Chest wall of a 4.1 kg robot that falls forward onto it; two a year. The circuit boards and the battery hang on its inner face. Datum: that face, y from the centreline, z from the trunk's underside.

- Floor flange: M2 threads at z = -5.5, y = ±20, ±54, ±72.
- Shelf, top at z = 130: M2 threads at z = 122.5, y = ±44, ±72.
- Deck: underside at z = 181, M2 screws from above at y = ±22.5 and ±30, 5 behind the face. A neck servo 35.6 wide stands between them.
- Battery tray: M2 threads at y = ±46, z = 13 and 35. Straps 12 wide at y = ±30, round a pack from z = 7 to 41.
- Boards on M3 posts: y = ±43, z = 51 and 113; y = ±51, z = 49 and 115.
- Foam bumpers outside: y = ±19 to ±39, z = 89 to 135.
- A supply lead needs strain relief near y = 70, z = 78.

Nearly all of this is holes in one plane, which a laser cuts in one go. I use 2 mm 5052-H32.

Only the deck needs another direction. Two tongues, 16 wide, rise from the wall and fold back under it, each with two M2 threads. They start at y = ±18, just outside the neck servo, so the deck's screws stay reachable from above. Outside the tongues the wall ends at z = 130, level with the shelf, and between them at 138.

Battery straps pass through 14 × 2 slots just above and below the pack, so no buckle or bracket is needed. Two short slots 6 mm apart leave a web for a cable tie, which holds the supply lead.

A 64 × 36 window saves 12 g. Its top edge is at z = 88, so the bumpers above it are backed by sheet, but for a small outer corner at the top.

The model, in FreeCAD:

```python
"""Front plate. Carries the boards, the battery and the bumpers; its two tongues hold the deck.

X points forward, and the inner face, the brief's datum, lies on x = 11; y and z are the brief's."""

import math

import FreeCAD as App
import Part
from FreeCAD import Vector

SHEET, THIN, THICK = 2, 1.5, 3
RADIUS = {THIN: 1.5, SHEET: 2, THICK: 4}  # inside a fold
CLEAR = {2: 2.2, 2.5: 2.7, 3: 3.4}  # clearance holes, ISO 273
LIP = 11  # a plain flange, over the outside
TORSO_HALF = 79
TORSO_FRONT = 11
DECK_Z, SHELF_Z = 184, 130  # their tops
SHELF_SCREW_Y = 48
SHELF_FRONT_Z = 122.5
FRONT_SCREW_Y, FRONT_SCREW_Z = (20, 54, 72), -5.5
TONGUE_INNER, TONGUE_OUTER, TONGUE_LIP = 18, 34, 9.5
TONGUE_SCREWS = [(6, 22.5), (6, 30)]
FRONT_WINDOW, FRONT_WINDOW_Z = (64, 36), 70
BOARD_Z = 82
COMPUTER_HOLES = (86, 62)
POWER_HOLES = (102, 66)
BATTERY = (110, 34, 33)
BATTERY_Z = 24
TRAY_SCREWS = (92, 22)
STRAP_W = 12
STRAP_Y = 30
TIE_W = 2.5
TIE_WEB = 6
TIE_AT = (70, 78)
LEFT, RIGHT = 1, -1
SIDE = {LEFT: "left", RIGHT: "right"}
X = Vector(1, 0, 0)
Y = Vector(0, 1, 0)
Z = Vector(0, 0, 1)


def both(points):
    """The points, and their mirror images across x = 0."""
    return [(s * x, y) for x, y in points for s in (-1, 1)]


def across(points):
    """The points, and their mirror images across y = 0."""
    return [(x, s * y) for x, y in points for s in (-1, 1)]


def grid(size):
    return across(both([(size[0] / 2, size[1] / 2)]))


def symmetric(half):
    """An outline from its half on +x."""
    return [*half, *[(-x, y) for x, y in reversed(half)]]


def flange(root, out, up, height, t=SHEET):
    """Section of a fold and its leg. root: where the fold starts, on its outer face; out: along the sheet; up: along the leg."""
    r = RADIUS[t]
    outer = r + t
    c = math.sqrt(0.5)

    def at(a, b):
        return root + out * a + up * b

    return Part.Face(Part.Wire([
        Part.Arc(at(0, 0), at(outer * c, outer - outer * c), at(outer, outer)).toShape(),
        Part.LineSegment(at(outer, outer), at(outer, height)).toShape(),
        Part.LineSegment(at(outer, height), at(r, height)).toShape(),
        Part.LineSegment(at(r, height), at(r, outer)).toShape(),
        Part.Arc(at(r, outer), at(r * c, outer - r * c), at(0, t)).toShape(),
        Part.LineSegment(at(0, t), at(0, 0)).toShape(),
    ]))


def block(y, z, width, height):
    """A cutter through the plate, centred on y, z."""
    return Part.makeBox(SHEET, width, height, Vector(TORSO_FRONT, y - width / 2, z - height / 2))


def drill(y, z, diameter):
    """A round cutter through the plate."""
    return Part.makeCylinder(diameter / 2, SHEET, Vector(TORSO_FRONT, y, z), X)


FOLD = RADIUS[SHEET] + SHEET  # what a fold takes of the outside size
FRONT_SCREWS = both([(y, FRONT_SCREW_Z) for y in FRONT_SCREW_Y])
SHELF_FRONT_SCREWS = both([(y, SHELF_FRONT_Z) for y in (SHELF_SCREW_Y - 4, FRONT_SCREW_Y[-1])])
TRAY_SCREW_PLACES = [(y, BATTERY_Z + z) for y, z in grid(TRAY_SCREWS)]
DECK_UNDER = DECK_Z - THICK


def on_front(pattern):
    """A board's holes on the front plate."""
    return [(y, BOARD_Z + z) for y, z in grid(pattern)]


high = DECK_UNDER - FOLD
outline = [Vector(TORSO_FRONT, y, z) for y, z in symmetric([
    (TORSO_HALF, SHEET - LIP), (TORSO_HALF, SHELF_Z), (TONGUE_OUTER + 6, SHELF_Z), (TONGUE_OUTER, SHELF_Z + 6), (TONGUE_OUTER, high),
    (TONGUE_INNER, high), (TONGUE_INNER, SHELF_Z + 14), (TONGUE_INNER - 6, SHELF_Z + 8)])]
front = Part.Face(Part.makePolygon(outline + outline[:1])).extrude(X * SHEET)
corners = [e for e in front.Edges
           if abs(abs(e.CenterOfMass.y) - TORSO_HALF) < 1e-4 and abs(e.CenterOfMass.x - TORSO_FRONT - SHEET / 2) < 1e-4]
front = front.makeFillet(3, corners)

window = block(0, FRONT_WINDOW_Z, *FRONT_WINDOW)
window = window.makeFillet(10, [e for e in window.Edges if abs(e.Length - SHEET) < 1e-4])
cutters = [window]
cutters += [drill(y, z, CLEAR[2]) for y, z in FRONT_SCREWS + SHELF_FRONT_SCREWS + TRAY_SCREW_PLACES]
cutters += [drill(y, z, CLEAR[3]) for y, z in on_front(COMPUTER_HOLES) + on_front(POWER_HOLES)]
cutters += [block(y, z, STRAP_W + 2, 2) for y, z in both([(STRAP_Y, BATTERY_Z + s * (BATTERY[1] / 2 + 1)) for s in SIDE])]
cutters += [block(TIE_AT[0], TIE_AT[1] + s * (TIE_WEB / 2 + 1), TIE_W + 1.5, 2) for s in SIDE]
front = front.cut(cutters)

for s in SIDE:
    section = flange(Vector(TORSO_FRONT + SHEET, s * TONGUE_INNER, high), Z, -X, TONGUE_LIP)
    front = front.fuse(section.extrude(Y * (s * (TONGUE_OUTER - TONGUE_INNER))))
front = front.removeSplitter()
front = front.cut([Part.makeCylinder(1, SHEET, Vector(x, y, DECK_UNDER - SHEET)) for x, y in across(TONGUE_SCREWS)])

result = front
Part.show(result)
```
